- Carries the rollers on which a hanging vial rack travels along a housing.
- Datum: x from the housing's middle, y back from its front face, z up from the bench (mm).
- Nine 19 × 6 rollers, M4 studs along y, axes at z 125, pitch 77, centred; they run at y 9 to 15.
- Ten 10 × 4 rollers, upright M3 studs at y 12, x ±38.5 and every 77 outward; they run at z 127.5 to 131.5.
- Full rack: 77 N down on at least four large rollers, 175 N forward on at least three small ones.
- Supports at z 108: M4 threads at y 21.2, x −242, −96, −52, −24, 53, 242.
- Front panel lies at y 3; M3 screws at z 124.5, x ±96, ±263, ±357.
- End stops: M4, x ±357, y 21.2. End sensors: 8 × 8 × 20, x ±333, y 12.5, with an M3 thread along y at z 120; their leads leave below.
- Tie anchors for these leads are screwed on from below, M3 at x ±354.5, y 12.5.
- Light beam rises at x 20, y 6. Its sender is screwed on from below, M2 at x 17 and 23, y 13.5.
- The rack's hook hangs behind y 17, down to z 117.
- Hood sheets: x ±363.5, y 26.
- 40 a year.

Every roller must sit true to its neighbours over almost 700 mm, so one milled bar of 6061-T6 carries them all. It is powder-coated white.

The section is a staircase. A 5.5 mm front wall takes the M4 roller studs. A ledge at z 127 takes the upright M3 studs in threads 6 mm deep. A 5 mm flange at the back takes the support screws, countersunk. Its top at z 113 leaves 4 mm under the hook.

Each large roller sits in a pocket 26 mm wide with 3 mm corners, so a 6 mm cutter can make it. The small rollers overlap the front wall, so round reliefs of 12.5 mm are cut there and leave 2.75 mm of wall.

The bar is 726.4 mm long, 0.3 mm short of the hood at each end. The beam passes up through a plain 2.8 mm hole, with the sender's M2 threads beside it underneath.

The part in build123d (millimetres):

```python
"""Track."""

from build123d import *

UP = (0, 0, 1)
DOWN = (0, 0, -1)
RIGHT = (1, 0, 0)
FRONT = (0, -1, 0)
BACK = (0, 1, 0)
SIDES = (-1, 1)
HANGING = (Align.CENTER, Align.CENTER, Align.MAX)
CUT = Mode.SUBTRACT
PITCH = {2: 0.4, 2.5: 0.45, 3: 0.5, 4: 0.7, 5: 0.8, 6: 1}
CLEAR = {2: 2.4, 2.5: 2.9, 3: 3.4, 4: 4.5, 5: 5.5, 6: 6.6}  # clearance holes, ISO 273
SUNK_HEAD = 2.24  # ISO 10642, times the thread
PROBE_X = 20
RACK_Z = 57
RACK_BACK = -8  # the rack's back face
HOOK_REACH = 25
HOOK_UNDER = 77.5
HALF = 365
TOP = 133
PANEL_T = 3
SHEET = 1.5
SEAM = 0.3
INNER = HALF - SHEET
FRONT_TOP_SCREWS = [(x, 0, 124.5) for x in (-357, -263, -96, 96, 263, 357)]
TRACK_Z, TRACK_WALL, TRACK_LEDGE, TRACK_BACK = 108, 8.5, 16.5, 26
LEDGE_Z, GROOVE_Z = 127, 113
ROLLER_PITCH = 77
ROLLER_D = 19
GUIDE_D = 10
ROLLERS = [(k * ROLLER_PITCH, TRACK_WALL, RACK_Z + HOOK_UNDER - ROLLER_D / 2) for k in range(-4, 5)]
GUIDES = [((k + 0.5) * ROLLER_PITCH, RACK_BACK + HOOK_REACH - GUIDE_D / 2, LEDGE_Z) for k in range(-5, 5)]
UPRIGHT_X = (-242, -96, 53, 242)
UPRIGHT_TOP_Y = 21.2
TRACK_SCREWS = [(x, UPRIGHT_TOP_Y, GROOVE_Z) for x in UPRIGHT_X]
STOP_X = 357
STOPS = [(side * STOP_X, UPRIGHT_TOP_Y, GROOVE_Z) for side in SIDES]
END_SENSOR_SIDE = 8
END_SENSOR_HOLE = 7
END_SENSORS = [(side * 333, TRACK_LEDGE - END_SENSOR_SIDE / 2, GROOVE_Z) for side in SIDES]
END_SENSOR_SCREWS = [(x, PANEL_T, z + END_SENSOR_HOLE) for x, _, z in END_SENSORS]
BEAM_Y, BEAM_D = 6, 2.8  # light barrier at PROBE_X, up through the track and slots in the rack's hook
EYE_HOLES = [(-7.5, side * 3) for side in SIDES]
LIGHT_SCREWS = [(PROBE_X + y, BEAM_Y - x, TRACK_Z) for x, y in EYE_HOLES]
ANCHOR_REACH = 9
END_Y = END_SENSORS[0][1]
TRACK_ANCHORS = [((side * 345.5, END_Y, TRACK_Z), DOWN, (side, 0, 0)) for side in SIDES]
ARM_X = -38
TIE_SCREWS = [(side * 14, UPRIGHT_TOP_Y, GROOVE_Z) for side in SIDES]


def block(x, y, z, mode=Mode.ADD):
    """A box between two values of x, of y and of z."""
    with Locations((min(x), min(y), min(z))):
        Box(abs(x[1] - x[0]), abs(y[1] - y[0]), abs(z[1] - z[0]), align=Align.MIN, mode=mode)


def both(half):
    return -half, half


def seats(points, way):
    """Places at the points whose -z points along way, as a screw goes in."""
    return [Location(Plane(origin=point, z_dir=-Vector(way))) for point in points]


def on(points, way, distance):
    """The points, moved along way."""
    return [tuple(Vector(point) + Vector(way) * distance) for point in points]


def holes(points, way, d, depth, mouth=0):
    """Plain holes; mouth is the diameter of a 90 degree lead-in or countersink."""
    with Locations(*seats(points, way)):
        Cylinder(d / 2, depth, align=HANGING, mode=CUT)
        if mouth:
            Cone(d / 2, mouth / 2, (mouth - d) / 2, align=HANGING, mode=CUT)


def sunk(points, way, m, depth):
    """Clearance holes with a countersink for ISO 10642."""
    holes(points, way, CLEAR[m], depth, SUNK_HEAD * m)


def tapped(points, way, m, depth, pitch=None):
    """Blind threads; the tap drill goes two pitches deeper."""
    pitch = pitch or PITCH[m]
    holes(points, way, m, depth)
    holes(points, way, m - pitch, depth + 2 * pitch)


def recess(x, y, z, radius):
    """A milled pocket with round upright corners."""
    with BuildSketch(Plane.XY.offset(z[0])) as outline:
        with Locations((sum(x) / 2, sum(y) / 2)):
            RectangleRounded(x[1] - x[0], y[1] - y[0], radius)
    extrude(outline.sketch, amount=z[1] - z[0], mode=CUT)


def anchor_holes(anchors):
    return [on([at], way, ANCHOR_REACH)[0] for at, _, way in anchors]


ends, screws = both(INNER - SEAM), TRACK_SCREWS + on(TIE_SCREWS, RIGHT, ARM_X)
with BuildPart() as track:
    block(ends, (PANEL_T, TRACK_BACK), (TRACK_Z, GROOVE_Z))
    block(ends, (PANEL_T, TRACK_LEDGE), (GROOVE_Z, LEDGE_Z))
    block(ends, (PANEL_T, TRACK_WALL), (LEDGE_Z, TOP))
    for x, y, _ in ROLLERS:
        recess((x - ROLLER_D / 2 - 3.5, x + ROLLER_D / 2 + 3.5), (y, TRACK_BACK), (GROOVE_Z, TOP), 3)
    for x, _, _ in END_SENSORS:
        recess((x - END_SENSOR_SIDE / 2 - 3, x + END_SENSOR_SIDE / 2 + 3), (TRACK_WALL, TRACK_BACK), (GROOVE_Z, TOP), 3)
    holes(on(GUIDES, UP, TOP - LEDGE_Z), DOWN, GUIDE_D + 2.5, TOP - LEDGE_Z)
    holes(on(screws, UP, LEDGE_Z - GROOVE_Z), DOWN, 12.5, LEDGE_Z - GROOVE_Z)  # room for the countersink
    holes(ROLLERS, FRONT, 4, TRACK_WALL - PANEL_T)
    tapped(GUIDES, DOWN, 3, 6)
    tapped(on(FRONT_TOP_SCREWS, BACK, PANEL_T), BACK, 3, 6)
    sunk(screws, DOWN, 4, GROOVE_Z - TRACK_Z)
    holes(STOPS, DOWN, 4, GROOVE_Z - TRACK_Z)
    holes(END_SENSORS, DOWN, 6.5, GROOVE_Z - TRACK_Z)  # for their leads
    sunk(END_SENSOR_SCREWS, BACK, 3, TRACK_WALL - PANEL_T)
    tapped(anchor_holes(TRACK_ANCHORS), UP, 3, 7.5)
    holes([(PROBE_X, BEAM_Y, TOP)], DOWN, BEAM_D, TOP - TRACK_Z)
    tapped(LIGHT_SCREWS, UP, 2, 5.5)

result = track.part
```
